- Carries a rear corner of a 0.95 kg desktop robot on a smooth table, and hides a base screw. 20,000 a year.
- Datum: the axis of the screw's well. The flat underside of the base lies 2.6 mm above the table.
- The well is 8.1 mm wide at its mouth and narrows upward by 0.6° a side. Its first 10 mm are free.
- A second hole, 2.5 mm wide and 1.7 mm deep, lies 7 mm from the axis, 35° off straight back.
- A tap on the robot's face tips it about its two rear feet, which then carry all 9.3 N. They must touch the table at least 9.5 mm behind the well's axis.
- The base's edge is 13 mm behind the axis; nothing may show beyond it.
- It must come out by hand for repairs, and go back in only one way round.

A foot that must grip a smooth table and plug into a plain hole can be one piece of silicone, pressed in a mould.

A round sole 11.5 mm wide touches the table only 5.35 mm behind the axis, inside its 0.4 mm bevel. So I stretch it by 6 mm into a toe along the line to the second hole. It then reaches 6 × cos 35° + 5.35 = 10.3 mm back, and stays inside the base's edge.

A 2.4 mm pip enters the second hole. Without it the round stem could turn, and the toe would lose its reach.

The stem is 8.3 mm wide, with a barb of 8.7 mm, which the well squeezes by about 0.3 mm a side. The stem is hollow, so the barb can fold inward as it is pushed in or pulled out. Its tip tapers to 7.1 mm to find the hole.

CAD program (CadQuery, mm):

```python
"""Rear foot: a round plug with a toe along X; a pip keeps the toe pointing back. The Z axis is the well's, and z = 0 is the table."""

import math
import cadquery as cq

DRAFT = 0.6
WALL = 2
WELL_BORE = 6.6
FLOOR_Z = 2.6
FOOT_D = 11.5
TOE = 6
PIP_AT = 7
PIP_D = 2.4
DECK_Z = 76


def slope(length, draft=DRAFT):
    return length * math.tan(math.radians(draft))


def make_foot():
    """A silicone plug that hides a base screw; a barb round its hollow stem grips the well."""
    stem = WELL_BORE / 2 + slope(DECK_Z - WALL - FLOOR_Z) + 0.1
    rim = FOOT_D / 2 - 0.5
    return (
        cq.Workplane("XZ")
        .polyline([(0, 1), (rim, 1), (rim, FLOOR_Z), (stem, FLOOR_Z), (stem, 5.4), (stem + 0.2, 5.8), (stem - 0.6, 7.5), (2.2, 7.5), (2, FLOOR_Z), (0, FLOOR_Z)])
        .close()
        .revolve(360, (0, 0), (0, 1))
    )


foot = (
    cq.Workplane("XY")
    .center(TOE / 2, 0)
    .slot2D(TOE + FOOT_D, FOOT_D)
    .extrude(FLOOR_Z - 0.02)
    .faces("<Z")
    .edges()
    .chamfer(0.4)
)
pip = cq.Workplane("XY", origin=(PIP_AT, 0, FLOOR_Z - 0.5)).circle(PIP_D / 2).extrude(1.9)

result = foot.union(make_foot()).union(pip)
```
